- One sheet of the ring that closes the magnetic path behind a motor's twelve teeth. The stack is 126 mm long.
- Datum: the motor's axis. Teeth stand every 30°, the first at 15°, each 10.4 mm wide.
- Each tooth ends flat at 58.48 mm with a dovetail tongue on its middle: 6 wide at the neck, 7.5 at the head, 2 high.
- Coil formers round the teeth end in flats at 58.45 mm, 30.4 wide.
- The bonded ring slides lengthwise over all twelve tongues at once, after the coils are on.
- Outside it is an aluminium housing, bored 132 H7, which must hold the ring against 104 N m up to 125 °C.
- The field alternates at 350 Hz.
- Needed: 108,000 a year.

A field at 350 Hz calls for thin sheet, so the ring is 360 sheets of 0.35 mm M270-35A. That number also pays for a compound die, which cuts the inside and the outside in one stroke and keeps them concentric.

The inner edge is twelve flats at 58.5 mm, which back the formers. Each flat has a dovetail slot with 0.02 mm of play in depth and 0.012 mm at each flank: enough to slide, little enough to keep the magnetic gap small.

Each tooth's flux splits in two behind it, so the ring needs half a tooth, 5.2 mm. It has 5.5 mm at its thinnest, behind the corners of the dovetail slots.

The outside is 132.28 ±0.025, a shrink fit. The housing gives up about 0.15 when hot, and the loosest pair starts with 0.215, so it keeps about 0.06. Friction needs about 0.005 of that for 104 N m, and the rest is there for roughness. An outside of 132.25 ±0.055 would be easier on the die, but its loosest pair would start with 0.155 and keep only the 0.005, with nothing over for roughness, so it could slip. The tightest pair has 0.305 with either. The grip when hot is still to be tested.

CAD program (CadQuery, mm):

```python
"""Stator yoke lamination."""

import math
import cadquery as cq


def polar(radius, angle):
    return radius * math.cos(math.radians(angle)), radius * math.sin(math.radians(angle))


SLOTS = 12
STATOR_D = 132
STATOR_SHRINK = 0.28  # the aluminium housing gives up 0.15 of this at 125 C, so the die holds the outside to 0.025 either way
LAMINATION_T = 0.35
YOKE_R = 58.5
DOVETAIL_NECK, DOVETAIL_HEAD, DOVETAIL_DEPTH, DOVETAIL_PLAY = 6, 7.5, 2, 0.02
TOOTH_ANGLES = [360 / SLOTS * (k + 0.5) for k in range(SLOTS)]


def all_teeth(half):
    """An outline round the stator from the points (along, across) on one side of a tooth, which run from the slot to the tooth's middle."""
    tooth = [(along, -across) for along, across in half] + half[::-1]
    return [polar(math.hypot(*point), angle + math.degrees(math.atan2(point[1], point[0]))) for angle in TOOTH_ANGLES for point in tooth]


def yoke_outline():
    """The yoke's inner edge: a flat with a dovetail slot for each tooth."""
    corner = (YOKE_R, YOKE_R * math.tan(math.pi / SLOTS))
    points = all_teeth([corner, (YOKE_R, DOVETAIL_NECK / 2 + DOVETAIL_PLAY), (YOKE_R + DOVETAIL_DEPTH, DOVETAIL_HEAD / 2 + DOVETAIL_PLAY)])
    return [point for point, before in zip(points, points[-1:] + points) if math.dist(point, before) > 1e-6]


lamination = (
    cq.Workplane("XY")
    .circle((STATOR_D + STATOR_SHRINK) / 2)
    .polyline(yoke_outline())
    .close()
    .extrude(LAMINATION_T)
)

result = lamination
```
